This part is the upper skin of a stacker's fork: the pallet rests on it. Its datum is the front face of the carriage plate, the fork's centre line and the floor, with the forks down.

- Two steel bars carry the bending. They lie 58 to 77 mm each side of the centre line, with upper edges 81.65 mm above the floor.
- The top may be at most 90 mm high. The pallet's opening reaches at least 112 mm each side.
- The carriage plate, 19 mm thick, has a slot 116 mm wide above the bars.
- A separate tip starts at 1,035 mm.
- Below, between the bars, is a leg with its top at 77.8 mm. Two rollers, 80 mm in diameter and 70 mm wide, stand in it at 768 and 868 mm. They rock, and each can rise 4.5 mm.
- A 4 mm sensor lead runs along a bar's outer flank and needs cover.
- Load: 700 kg per fork. 600 forks a year.

Only 8.35 mm lies between the bars and the height limit. A 6.35 mm sheet puts the top at 88 mm and leaves some for tolerance.

I fold it to an inverted channel, 180 mm wide with 45 mm sides. The sides stiffen the edges and cover the sensor lead, with 6.6 mm between bar and side. The bends begin 75.65 mm from the centre line, though, and the bars reach 77.05 mm: a square upper outer edge would cut 0.12 mm into the bend. So I ask the bars' designer for a 2 mm chamfer on those edges, from the carriage plate forward. It leaves the bars' upper faces ending at 75.05 mm, 0.6 mm short of the bends. The width leaves at least 22 mm to the pallet's blocks. The cold-forming grade S355MC takes the 8 mm inside radius and welds to the bars.

The rollers' tops stand at 80 mm, 1.65 mm under the sheet, and rise when they rock. A window of 76 x 156 mm lets them through, even if the loaded fork sinks onto the leg. Its corners have a 16 mm radius, to keep the notch mild.

At the rear a tongue 115.4 mm wide runs through the slot and 10 mm beyond, so it can be welded on both faces of the plate. Laser and press brake make it all from one blank.

The part in CadQuery (millimetres):

```python
"""Fork."""

import cadquery as cq

PL4 = 6.35
PL12 = 19.05
FORK_W = 180
FORK_L = 1165
FORK_SIDE = 45
FORK_R = 8
BAR_X = 58
TIP_L = 130
WINDOW = (76, 156)  # over the bogie; it clears both tyres even where the fork lies on the leg
BOGIE_Y = 1226
CARRIAGE_Y = 389
TONGUE_L = 10
FACE_Y = CARRIAGE_Y + PL12


def make_fork():
    """An inverted channel, with a window over the load rollers; its tongue passes under the carriage plate and is welded on both sides of it. z = 0 is the fork's top, 88 mm above the floor."""
    length = FORK_L - TIP_L
    inside = (
        cq.Workplane("XY", origin=(0, 0, -FORK_SIDE))
        .box(FORK_W - 2 * PL4, length, FORK_SIDE - PL4, centered=(True, False, False))
        .edges("|Y and >Z")
        .fillet(FORK_R)
    )
    tongue = cq.Workplane("XY", origin=(0, -PL12 - TONGUE_L, -PL4)).box(
        2 * (BAR_X - 0.3), PL12 + TONGUE_L, PL4, centered=(True, False, False)
    )
    window = (
        cq.Workplane("XY", origin=(0, BOGIE_Y - FACE_Y, -PL4))
        .box(*WINDOW, PL4, centered=(True, True, False))
        .edges("|Z")
        .fillet(16)
    )
    return (
        cq.Workplane("XY", origin=(0, 0, -FORK_SIDE))
        .box(FORK_W, length, FORK_SIDE, centered=(True, False, False))
        .edges("|Y and >Z")
        .fillet(FORK_R + PL4)
        .cut(inside)
        .union(tongue)
        .cut(window)
    )


result = make_fork()
```
